The floor brush of a robot vacuum is built round this core. It carries two rubber blades and two bristle strips, alternating every 90 degrees, each as long as the core and up to 5 g in mass. Datum: the roller's axis.

Every strip has a T-shaped foot: 6.4 mm wide between radii 5.8 and 8.5 mm, then a 2.0 mm neck. Beyond radius 11 mm the strips must be free to flex. They slide in endwise and are not glued. Plastic caps close both ends, with flanges 25 mm across and 146 mm between them. Each cap has a plug 8.46 mm square and 9 mm long, tapered beyond its first 3 mm, which must hold in the core by friction and carry the drive.

The roller turns at 1,240 rpm. Torque is 0.044 N m running and 0.19 N m when a rug's fringe jams it. It gets wet, gritty and wound with hair. 300,000 a year.

Everything the core has to hold runs its whole length unchanged, so it can be one extruded profile, cut to 146 mm. Polypropylene takes damp without swelling and is tough enough for jams.

The profile is 21 mm across, which keeps it inside the 11 mm radius where the strips begin to bend. Four T-slots follow the feet with 0.1 mm of room all round, so the strips slide in by hand. At speed a 5 g strip pulls outward with only about 1 N, and the slot's shoulders hold that easily; the caps keep the strips from creeping out.

A square hole of 8.8 mm runs through the middle, and each of its flats has two ribs, 0.3 mm high and 0.8 mm wide, 3 mm to each side of the flat's middle. The plugs' flats carry the torque through these ribs, without pins or glue. A plain hole of 8.4 mm would not surely hold the caps. The plugs would be only 0.06 mm larger, and an extruded polypropylene hole of this size varies by about 0.15 mm either way, so the fit would run from 0.21 mm tight to 0.09 mm loose. The ribs leave 8.2 mm from rib to rib, and the plugs crush them by 0.11 to 0.41 mm in all, over the same spread. A jam's 0.19 N m presses on one rib of each flat with about 16 N. Over the plug's first 3 mm alone that is about 7 N/mm², and polypropylene yields at some 25. Between the hole and each slot 1.3 mm of wall remains. All four quarters are alike, so the core fits either way round.

The model, in CadQuery:

```python
"""Roller core."""

import cadquery as cq

ROLLER_R = 19
CORE_R = 10.5
CORE_ENDS = (-76, 70)
CORE_HOLE = 8.8  # from flat to flat; the caps' plugs are 8.46
RIB_H, RIB_W, RIB_Y = 0.3, 0.8, 3  # crush ribs that grip the plugs; RIB_Y is from the flat's middle

CORE_L = CORE_ENDS[1] - CORE_ENDS[0]


def blade_corners(grow=0.0, tip=0.5, reach=ROLLER_R - 0.1):
    """A blade or a bristle strip on its T-shaped foot."""
    half = [(5.8 - grow, 3.2 + grow), (8.5 + grow, 3.2 + grow), (8.5 + grow, 1 + grow), (CORE_R + 0.5, 1 + grow), (reach, tip)]
    return [(r, -w) for r, w in half] + half[::-1]


slot = cq.Workplane("XY").polyline(blade_corners(0.1, 1.1)).close().extrude(CORE_L)

# two ribs on each flat, rooted in the wall
x0, x1 = CORE_HOLE / 2 - RIB_H, CORE_HOLE / 2 + 0.5
ribs = (
    cq.Workplane("XY")
    .pushPoints([((x0 + x1) / 2, y) for y in (-RIB_Y, RIB_Y)])
    .rect(x1 - x0, RIB_W)
    .extrude(CORE_L)
)

core = cq.Workplane("XY").circle(CORE_R).rect(CORE_HOLE, CORE_HOLE).extrude(CORE_L)
for angle in (0, 90, 180, 270):
    core = core.cut(slot.rotate((0, 0, 0), (0, 0, 1), angle))
    core = core.union(ribs.rotate((0, 0, 0), (0, 0, 1), angle))

result = core
```
